Needed: 5,000 a year of the frame that shields four propellers on a 120 g indoor drone and joins its deck to its landing tray. Heights are from the ground, x and y from the motor pattern's centre, y aft, in mm.
- Propellers 41 across at (±33.0, ±26.7), blades between z 15 and 18.7.
- Deck underside at z 29, M2 screws from above at (±28.4, 0) and (0, 27.2). The side ones have recesses 3.5 across, 1 deep. At the rear a 2 mm tab lies under the deck, with a pocket 5.2 wide down to z 23.4.
- Tray ears meet it at z 15, M2 from below at the same three places and (0, -28.4). The side ears have recesses 3.5 across, 0.8 deep.
- A coil of 1.5 mm cable must be tied near (0, -22), above z 18.
- Plugs are fitted through the middle from above.
- Bumps at 2 m/s; the deck pushes with 45 N.
- Within 130 x 115.

One moulding in PA6 does the whole job: nylon is tough in bumps, and 5,000 a year pays for the mould. Each ring has a throat 44 mm across, 1.5 mm clear of the blade tips, with a wall 1.1 thick at its foot. It flares upward to 46.8 as a bell mouth, which smooths the inflow and stiffens the lip. The whole is 114.7 x 102.1 mm.

Webs and bridges join the rings and leave the middle open for the plugs. A narrow bar between the front rings takes the cable tie.

The side pillars are a little over 5 across at the top and sweep out into the webs. Pockets from below core their feet, so they don't sink. Spigots 3.4 across at both ends locate deck and tray; two share the 45 N at about 3 MPa. The rear pillar stops at z 27 to leave room for the tab. All screws form their own threads in 1.6 mm pilots.

The part in CadQuery (millimetres):

```python
"""Guard."""

import math
import cadquery as cq

SIDES = (1, -1)
DRAFT = 1


def polar(radius, degrees, x=0.0, y=0.0):
    return x + radius * math.cos(math.radians(degrees)), y + radius * math.sin(math.radians(degrees))


def lean(height, degrees=DRAFT):
    return height * math.tan(math.radians(degrees))


DIAGONAL, ARM_ANGLE = 85, 39
MOTOR_X, MOTOR_Y = polar(DIAGONAL / 2, ARM_ANGLE)
ROTORS = {"front left": (1, -1), "rear left": (1, 1), "rear right": (-1, 1), "front right": (-1, -1)}
MOTORS = [(sx * MOTOR_X, sy * MOTOR_Y) for sx, sy in ROTORS.values()]
PLATE_TOP, PLATE_T = 31, 2
PLATE_Z = PLATE_TOP - PLATE_T
STACK_PITCH = 25.5  # standard whoop pattern, M2, turned 45 degrees
STACK_R = STACK_PITCH / math.sqrt(2)
BOARD_Y = 3.2
PILLAR_X, TAIL_Y = 28.4, 27.2
PILLARS = [(PILLAR_X, 0), (-PILLAR_X, 0), (0, TAIL_Y)]
TRAY_EARS = [*PILLARS, (0, -PILLAR_X)]
M2_PILOT = 1.6
SPIGOT_D = 3.4
SPIGOT_H = 0.8
LEAD_IN = 0.3
GUARD_Z, GUARD_TOP, GUARD_ROUND = 15, 19.7, 0.4
GUARD_PARTING = GUARD_TOP - GUARD_ROUND
RING_IN, RING_WALL, RING_MOUTH, RING_LIP = 22, 1.1, 23.4, 24.3
THROAT_Z = 16.6
WEB_Z, WEB_IN, WEB_OUT, WEB_END = 16.9, 24, 43.4, (47.4, 8.2)
BRIDGE_Z, BRIDGE_W, NOSE_Y, NOSE_END = 17.4, 3.8, -43.5, (13.5, -36)
BRACE_W, BRACE_Y, BRACE_END = 2, -32, (10.5, -24.5)
TAIL_DECK, TAIL_BRIDGE, TAIL_END = (24.5, 31.5), (33.8, 38.7), (16.5, 43.4)
PILLAR_D, PILLAR_FLARE, PILLAR_SWEEP = 5.4, 9.5, 2.3
TAB_T, PILOT_DEPTH = 2, 5.2
TIE_BAR_W, TIE_BAR_Z = 1.6, 18.1  # between the front rings: the camera's spare cable is tied to it
TAIL_PILLAR_TOP = PLATE_Z - TAB_T
POCKET = [(WEB_Z, 31.4, 41, 5.4), (18.2, 31.4, 39.4, 5), (20, 31.2, 35.6, 3.8), (22.4, 31, 32.8, 2)]  # (z, from x, to x, width): cores the pillars' feet
CAMERA_CABLE_D = 1.5
COIL_R = 6
COIL_FRONT = BOARD_Y - STACK_R - COIL_R
TIE_BAR_Y = COIL_FRONT - CAMERA_CABLE_D / 2 - TIE_BAR_W / 2


def both_halves(points):
    return [*points, *((-x, *rest) for x, *rest in reversed(points) if x)]


def duct_air():
    """The room inside one ring: a bell mouth that runs on up the pillars' flanks."""
    return (
        cq.Workplane("XZ")
        .moveTo(RING_MOUTH, GUARD_TOP)
        .lineTo(RING_LIP + 0.1, GUARD_TOP + 2)
        .lineTo(RING_LIP + 0.35, PLATE_TOP)
        .lineTo(0, PLATE_TOP)
        .lineTo(0, GUARD_Z - 1)
        .lineTo(RING_IN - lean(1), GUARD_Z - 1)
        .lineTo(RING_IN + lean(THROAT_Z - GUARD_Z), THROAT_Z)
        .tangentArcPoint((RING_MOUTH, GUARD_TOP), relative=False)
        .close()
        .revolve(360, (0, 0), (0, 1))
    )


def ellipse(x_radius, y_radius, x, z, side=1):
    return cq.Wire.makeEllipse(x_radius, y_radius, cq.Vector(x, 0, z), cq.Vector(0, 0, 1), cq.Vector(side, 0, 0))


def pillar_section(z, side):
    """An ellipse across a side pillar, which sweeps out into the web."""
    fade = math.exp((GUARD_TOP - z) / PILLAR_SWEEP) - math.exp((GUARD_TOP - PLATE_Z) / PILLAR_SWEEP)
    half = PILLAR_D / 2 + lean(PLATE_Z - z, 2)
    inner, outer = PILLAR_X - half - 0.4 * fade, PILLAR_X + half + PILLAR_FLARE * fade + lean(PLATE_Z - z, 5)
    return ellipse((outer - inner) / 2 + 0.01, half + 1.9 * fade, side * (inner + outer) / 2, z, side)


def spigot():
    peg = cq.Solid.makeCone(SPIGOT_D / 2, SPIGOT_D / 2 - lean(SPIGOT_H), SPIGOT_H)
    return cq.Workplane(obj=peg).edges(">Z").chamfer(LEAD_IN)


disc = (
    cq.Workplane("XZ")
    .moveTo(RING_LIP - GUARD_ROUND, GUARD_TOP)
    .lineTo(0, GUARD_TOP)
    .lineTo(0, GUARD_Z)
    .lineTo(RING_IN + RING_WALL, GUARD_Z)
    .lineTo(RING_IN + RING_WALL + lean(THROAT_Z - GUARD_Z), THROAT_Z)
    .tangentArcPoint((RING_LIP, GUARD_PARTING), relative=False)
    .threePointArc(polar(GUARD_ROUND, 45, RING_LIP - GUARD_ROUND, GUARD_PARTING), (RING_LIP - GUARD_ROUND, GUARD_TOP))
    .close()
    .revolve(360, (0, 0), (0, 1))
)

# between front and rear rings
x, y = WEB_END
web = (
    cq.Workplane("XY", origin=(0, 0, WEB_Z))
    .moveTo(x, -y)
    .threePointArc((WEB_OUT, 0), (x, y))
    .lineTo(WEB_IN, y)
    .lineTo(WEB_IN, -y)
    .close()
    .extrude(GUARD_TOP - WEB_Z)
)
# tail bridge
x, y = TAIL_END
tail_bridge = (
    cq.Workplane("XY", origin=(0, 0, BRIDGE_Z))
    .moveTo(x, y)
    .threePointArc((0, TAIL_BRIDGE[1]), (-x, y))
    .lineTo(-x, TAIL_BRIDGE[0])
    .lineTo(x, TAIL_BRIDGE[0])
    .close()
    .extrude(GUARD_TOP - BRIDGE_Z)
)
webs = web.union(web.mirror("YZ")).union(tail_bridge).edges(">Z and %CIRCLE").fillet(GUARD_ROUND)

guard = webs
for x, y in MOTORS:
    guard = guard.union(disc.translate((x, y, 0)))

# nose bridge and tail deck
x, y = NOSE_END
guard = guard.union(
    cq.Workplane("XY", origin=(0, 0, BRIDGE_Z))
    .polyline(both_halves([(0, NOSE_Y), (x, y), (x, y + BRIDGE_W), (0, NOSE_Y + BRIDGE_W)]))
    .close()
    .moveTo(0, sum(TAIL_DECK) / 2)
    .rect(2 * x, TAIL_DECK[1] - TAIL_DECK[0])
    .extrude(GUARD_PARTING - BRIDGE_Z)
)
# brace for the tray's front ear
x, y = BRACE_END
guard = guard.union(
    cq.Workplane("XY", origin=(0, 0, GUARD_PARTING))
    .polyline(both_halves([(0, BRACE_Y), (x, y), (x, y + BRACE_W), (0, BRACE_Y + BRACE_W)]))
    .close()
    .extrude(GUARD_Z - GUARD_PARTING, taper=DRAFT)
)
# bar for the cable tie
guard = guard.union(
    cq.Workplane("XY", origin=(0, TIE_BAR_Y, GUARD_PARTING))
    .rect(2 * BRACE_END[0], TIE_BAR_W)
    .extrude(TIE_BAR_Z - GUARD_PARTING, taper=DRAFT)
)

for x, y in TRAY_EARS:
    guard = guard.union(
        cq.Solid.makeCone(PILLAR_D / 2 - 0.4, PILLAR_D / 2 - 0.3, GUARD_PARTING - GUARD_Z, cq.Vector(x, y, GUARD_Z))
    )
guard = guard.union(
    cq.Solid.makeCone(
        PILLAR_D / 2 - 0.3, PILLAR_D / 2 - 0.5, TAIL_PILLAR_TOP - GUARD_PARTING, cq.Vector(0, TAIL_Y, GUARD_PARTING)
    )
)
for side in SIDES:
    sections = [pillar_section(GUARD_TOP + h, side) for h in (-0.1, 0.4, 1, 1.8, 2.8, 4, 5.5, 7.3, PLATE_Z - GUARD_TOP)]
    guard = guard.union(cq.Workplane(obj=cq.Solid.makeLoft(sections)))

air = duct_air()
for x, y in MOTORS:
    guard = guard.cut(air.translate((x, y, 0)))
for side in SIDES:
    sections = [ellipse((b - a) / 2 + 0.2, width / 2, side * (a + b) / 2, z) for z, a, b, width in POCKET]
    guard = guard.cut(cq.Workplane(obj=cq.Solid.makeLoft(sections, True)))

peg = spigot()
for x, y in PILLARS[:2]:
    guard = guard.union(peg.translate((x, y, PLATE_Z)))
    guard = guard.union(peg.rotate((0, 0, 0), (1, 0, 0), 180).translate((x, y, GUARD_Z)))

for (x, y), foot in zip(TRAY_EARS, (SPIGOT_H, SPIGOT_H, 0, 0)):  # pilots for thread-forming M2 screws
    guard = guard.cut(
        cq.Solid.makeCone(M2_PILOT / 2 + 0.03, M2_PILOT / 2 - 0.03, PILOT_DEPTH + foot, cq.Vector(x, y, GUARD_Z - foot))
    )
for (x, y), top in zip(PILLARS, (PLATE_Z + SPIGOT_H, PLATE_Z + SPIGOT_H, TAIL_PILLAR_TOP)):
    depth = top - GUARD_Z - PILOT_DEPTH - 1
    guard = guard.cut(
        cq.Solid.makeCone(M2_PILOT / 2 - 0.05, M2_PILOT / 2 + 0.05, depth, cq.Vector(x, y, top - depth))
    )
guard = guard.cut(
    cq.Solid.makeCone(M2_PILOT / 2, M2_PILOT / 2 + LEAD_IN, LEAD_IN, cq.Vector(0, TAIL_Y, TAIL_PILLAR_TOP - LEAD_IN))
)

result = guard
```
